Between a wearer's back and the harness panel of a walking exoskeleton, something soft has to cover the panel and keep the back off its bolt heads.

- The panel is flat and 260 mm wide. Its lower corners have a 60 mm radius.
- A padded yoke crosses the panel from 215 mm above its lower edge.
- On the midline, 35 and 195 mm above the lower edge, sit two M5 bolt heads on washers 25 mm across. They stand 5 mm proud of the panel.
- The soft piece is glued to the panel first. The washers and bolts then go in through it, from the wearer's side.
- The wearer may lean on it with 150 N, and must not feel the bolts.
- It is worn over clothing, indoors.
- Ten a year.

Bolt heads 5 mm proud call for a layer clearly thicker than that. With 10 mm of foam, the heads lie 5 mm below its free surface. Spread over the whole piece, 150 N is only about 3 kPa, but a back may bear on a third of it, at about 8.5 kPa. Soft upholstery foam gives by 40% at 2 to 5 kPa, and would let the back down onto the heads. The sheet must therefore be a firm closed-cell foam, such as EVA, which takes some 30 kPa or more to give by a quarter: over 7.5 mm of it stays, and the heads still lie at least 2.5 mm deep.

The washers get 27 mm holes, 1 mm clear all round, so the foam lies flat on the panel and isn't pushed up by the steel. The outline follows the panel: 260 mm wide, with the same 60 mm lower corners. It stops at 215 mm, against the yoke, where 5 mm radii take off the points.

It is a flat shape in cloth-faced foam sheet, cut by laser with its holes in one pass. Ten a year would never pay for a moulded cushion.

The part in build123d (millimetres):

```python
"""Back cushion. Cloth-faced foam on the harness's back panel, with room for the heads of its bolts.

y points up, from 300 mm below the panel's lower edge; z points from the panel to the wearer.
"""

from build123d import *

PENNY_D = 25
HARNESS_BOLTS_Z = (335, 495)
PANEL_W = 260
PANEL_FOOT = 300
PANEL_R = 60
YOKE_FOOT = 515
SHOULDER_T = 10


def back_outline(top, hole):
    with BuildSketch() as outline:
        with Locations((0, (PANEL_FOOT + top) / 2)):
            Rectangle(PANEL_W, top - PANEL_FOOT)
        fillet(outline.vertices().group_by(Axis.Y)[0], PANEL_R)
        fillet(outline.vertices().group_by(Axis.Y)[-1], 5)
        with Locations(*[(0, z) for z in HARNESS_BOLTS_Z]):
            Circle(hole / 2, mode=Mode.SUBTRACT)
    return outline.sketch


with BuildPart() as cushion:
    extrude(back_outline(YOKE_FOOT, PENNY_D + 2), amount=SHOULDER_T)

result = cushion.part
```
